- Seals the removable lid of a rover's electronics bay against dust and a light shower.
- Datum: the middle of the lid's front edge; x to the rear, y sideways.
- Lid: 1.5 mm aluminium, 266.5 mm long and 426 mm wide, corners rounded 2 mm.
- It closes on 20 mm wide slotted rails along both sides and the rear, flush with the lid's edges; each has a 6.2 mm slot along its middle. At the front it closes on a flat strip that reaches to x = 15.5.
- M5 screws pass at (7.5, ±65), (19.5, ±203), (164.5, ±203) and (256.5, ±85).
- The lid comes off for service and must take its seal along.
- One a year.

Foam suits a thin lid held by eight screws: it closes at a light squeeze, where solid rubber would bow the sheet between them. I use a 2 mm sheet and tighten it to 1.5 mm, a quarter of its thickness. It must be closed-cell, so that it soaks up no rain, and free of chlorine, such as pure EPDM: neoprene or PVC foam gives off hydrogen chloride under the laser.

The gasket is one frame with no joints to leak, cut flat by laser to the lid's outline and glued under it. On the sides and the rear it is 20 mm wide, the full rail. A narrow strip would fall into the slot; this one bears on the lands at both sides. At the front it is 15.5 mm wide, as far as the strip reaches.

Eight 5.5 mm holes pass the screws. They lie inside the band, but the foam doesn't seal the screws: each hole is 0.5 mm wider than its screw, and the six on the rails lie over the 6.2 mm slot, where nothing presses the foam. Water that creeps under a head can run down the screw, so all eight need a rubber-lined sealing washer under the head.

The part in OpenSCAD (millimetres):

```openscad
// Lid gasket. The middle of the lid's front edge is at x = 85.5, y = 0.

$fn = 96;

CLEAR_5 = 5.5;  // M5 clearance holes
RAIL = 20;
HALF_W = 213;
TAIL_X = 342;
SIDE_Y = HALF_W - RAIL / 2;
REAR_X = TAIL_X + RAIL / 2;
LID_X = 85;
LID_SCREWS = [for (p = [[105, SIDE_Y], [250, SIDE_Y], [TAIL_X, 85]], s = [-1, 1]) [p[0], s * p[1]]];
GASKET_T = 2;
STRIP_HALF = 16;
LID_STRIP_SCREWS = [for (y = [-65, 65]) [LID_X + 8, y]];

module outline(x0, x1, y0, y1, r) {
    offset(r = r)
        offset(delta = -r)
            translate([x0, y0])
                square([x1 - x0, y1 - y0]);
}

module holes(d, at) {
    for (p = at)
        translate(p)
            circle(d = d);
}

module gasket() {
    linear_extrude(height = GASKET_T)
        difference() {
            outline(LID_X + 0.5, REAR_X, -HALF_W, HALF_W, r = 2);
            outline(LID_X + STRIP_HALF, REAR_X - RAIL, RAIL - HALF_W, HALF_W - RAIL, r = 2);
            holes(CLEAR_5, concat(LID_SCREWS, LID_STRIP_SCREWS));
        }
}

gasket();
```
